A linear servo bends a worn robotic finger through an eye at the end of its rod. This part is the pivot that joins the eye to the finger, 20 a year.

- The eye is 6 mm wide with a 3.0 mm bore, and must turn freely.
- It sits between two ABS lugs, 6.6 mm apart inside and 11.0 mm over their outer seats. The lugs will be reamed to suit.
- The seat on the hand's side is 6 mm across; the one on the outer side is 4.4 mm.
- Toward the hand, a wall stands 13.4 mm from the eye's middle when the finger is bent. With the finger straight, that side is open.
- Rod force: 18 N, both ways.
- The lugs creep if they are clamped, so the joint must be secure without squeezing them. A technician must be able to undo it with hand tools from the two sides.

The joint has to be tight, yet the plastic must stay loose. So the pivot is a headed pin with an 11.1 mm shank, 0.1 mm longer than the lugs are wide. An M2 screw enters from the outer side and seats on the end of the shank, metal on metal.

The shank is 2.97 mm in diameter, to turn in the 3.0 mm eye. Around the M2 thread that leaves a wall of 0.49 mm. Bending under 18 N gives only about 13 MPa there. Tightening the screw presses the wall harder, at an estimated 100 MPa, which brass still bears. It also turns and taps easily in small numbers.

The head is 5.6 mm across, to sit in the 6 mm seat, and 6.3 mm long, which leaves 1.6 mm to the wall. A 2.5 mm hexagon socket in its end takes a key, so the pin can be held while the screw is turned. The head's outer edge is rounded by 0.8 mm.

The model, in CadQuery:

```python
"""Root nub. The headed pin that joins the rod's eye to the finger. Its shank lies in both lugs, and the rod's eye turns on it; the screw seats on the shank's end, and clamps no plastic.
Zero lies under the head, 5.5 from the eye's middle; z points toward the hand."""

import math
import cadquery as cq

FREE = 0.03
SCREW = 2
SCREW_PITCH = 0.4
DRILL_POINT = 118
EYE_BORE = 3
SPOT_X = 5.5
NUB_D, NUB_L, NUB_EDGE = 5.6, 6.3, 0.8
NUB_END_PLAY, NUB_TIP_EDGE, NUB_THREAD_L, NUB_DRILL_L = 0.1, 0.15, 6, 7.5  # of its shank
SOCKET_AF, SOCKET_L, SOCKET_PILOT = 2.5, 2.5, (2.55, 3.3)  # for a hexagon key, in the nub's end
EYE_PIN = EYE_BORE - FREE  # both of the servo's eyes turn on pins that are turned to this size
NUB_SHANK_L = 2 * SPOT_X + NUB_END_PLAY


def make_drilling(diameter, depth):
    """What a drill takes out below z = 0, with its point."""
    point_l = diameter / 2 / math.tan(math.radians(DRILL_POINT / 2))
    return (
        cq.Workplane("XZ")
        .polyline([(0, 0), (diameter / 2, 0), (diameter / 2, -depth), (0, -depth - point_l)])
        .close()
        .revolve(360, (0, 0, 0), (0, 1, 0))
    )


pilot_d, pilot_l = SOCKET_PILOT
shank = cq.Workplane("XY").circle(EYE_PIN / 2).extrude(-NUB_SHANK_L).faces("<Z").edges().chamfer(NUB_TIP_EDGE)
nub = cq.Workplane("XY").circle(NUB_D / 2).extrude(NUB_L).faces(">Z").edges().fillet(NUB_EDGE).union(shank)

# Thread M2 in the shank
thread = cq.Workplane("XY", origin=(0, 0, -NUB_SHANK_L)).circle(SCREW / 2).extrude(NUB_THREAD_L)
thread_drilling = (
    make_drilling(SCREW - SCREW_PITCH, NUB_DRILL_L)
    .rotate((0, 0, 0), (1, 0, 0), 180)
    .translate((0, 0, -NUB_SHANK_L))
)
nub = nub.cut(thread).cut(thread_drilling)

# Socket for the key that holds it against the screw
socket = (
    cq.Workplane("XY", origin=(0, 0, NUB_L))
    .polygon(6, SOCKET_AF / math.cos(math.radians(30)))
    .extrude(-SOCKET_L)
)
nub = nub.cut(make_drilling(pilot_d, pilot_l).translate((0, 0, NUB_L))).cut(socket)

result = nub
```
